Users of our bench microscope set the lamp with a thumbwheel on the left side of the base. It turns a potentiometer inside. Distances run outwards from the potentiometer's face, along its shaft.

1. The shaft is 6 mm thick with a flat 1.5 mm from its centre, and ends at 14 mm.
2. The frame's outer side is at 23.5 mm, give or take 0.3 mm across the wheel. The shaft's axis passes through an 11 mm hole in it.
3. The axis is 22 mm above the bench.
4. The wheel turns through 280 degrees against about 5 N mm, without play and without rubbing on the frame.
5. The potentiometer's board leaves the base downwards for service. The wheel therefore goes on last, from outside, and can be pulled off again.
6. Fingers bring immersion oil and 70% ethanol.

Quantity: 2,000 a year.

The shaft ends 9.5 mm inside the frame's surface, so the wheel has a long hub that reaches in to it. Wheel and hub are one ABS moulding.

The hub is 9 to 9.6 mm thick and clears the 11 mm hole by at least 0.7 mm all round. Its D-shaped bore is 5.95 mm for the 6 mm shaft, and a small rib on its flat is crushed as the wheel is pushed on. That removes the play, yet the wheel still pulls off. A wider mouth guides the shaft in.

The rim starts 24.6 mm from the potentiometer, at least 0.8 mm clear of the frame. It is 27 mm across, so 5 N mm takes only 5 / 13.5 = 0.4 N at the finger, and its underside stays 8.6 mm above the bench. It is 8 mm wide, with 24 flutes for grip.

The end of the shaft sets that distance. The bore is 6.4 mm deep, and the wheel is pushed on until the bore's floor meets the shaft. With a bore 1 mm deeper, a wheel pushed home would have its rim at 23.6 mm and rub where the frame reaches 23.8 mm. A wall of 2.6 mm parts the bore from the hollow in the hub's outer end.

A solid wheel would sink as it cooled. The rim is therefore hollow from the frame side and the hub from outside, which leaves most walls near 2 mm.

The model, in CadQuery:

```python
"""Brightness wheel. Z runs outwards along the shaft; z = 0 is the frame side of the rim, 24.6 mm from the potentiometer's face."""

from math import cos, radians, sin, sqrt
import cadquery as cq


def polar(r, angle):
    return r * cos(radians(angle)), r * sin(radians(angle))


def spin(*profile):
    """Revolves (diameter, z) points about Z."""
    points = [(d / 2, z) for d, z in profile]
    return cq.Workplane("XZ").polyline(points).close().revolve(360, (0, 0), (0, 1))


def fluted(d, count, depth):
    steps = [(0, 0), (0.4, 0), (0.7, depth)]
    return [polar(d / 2 - sunk, (k + part) * 360 / count) for k in range(count) for part, sunk in steps]


def d_bore(d, depth, z, flat=1.5):
    """A crush rib on its flat takes up the play."""
    y = sqrt((d / 2) ** 2 - flat**2)
    return (
        cq.Workplane("XY", origin=(0, 0, z))
        .moveTo(flat, -y)
        .lineTo(flat, -0.4)
        .lineTo(flat - 0.25, 0)
        .lineTo(flat, 0.4)
        .lineTo(flat, y)
        .threePointArc((-d / 2, 0), (flat, -y))
        .close()
        .extrude(depth)
    )


wheel = (
    cq.Workplane("XY")
    .polyline(fluted(27, 24, 0.6))
    .close()
    .workplane(offset=8)
    .polyline(fluted(26.6, 24, 0.6))
    .close()
    .loft(ruled=True)
)
wheel = wheel.cut(spin((0, 0), (22.4, 0), (22, 6), (0, 6)))
wheel = wheel.union(spin((0, -17), (9, -17), (9.6, 6), (0, 6)))
wheel = wheel.cut(d_bore(5.95, 6.4, -17))  # its floor stops the wheel on the end of the shaft
wheel = wheel.cut(cq.Workplane("XY", origin=(0, 0, -17)).circle(6.6 / 2).extrude(2.8, taper=4))
wheel = wheel.cut(spin((0, -8), (5, -8), (5.6, 8), (0, 8)))

result = wheel
```
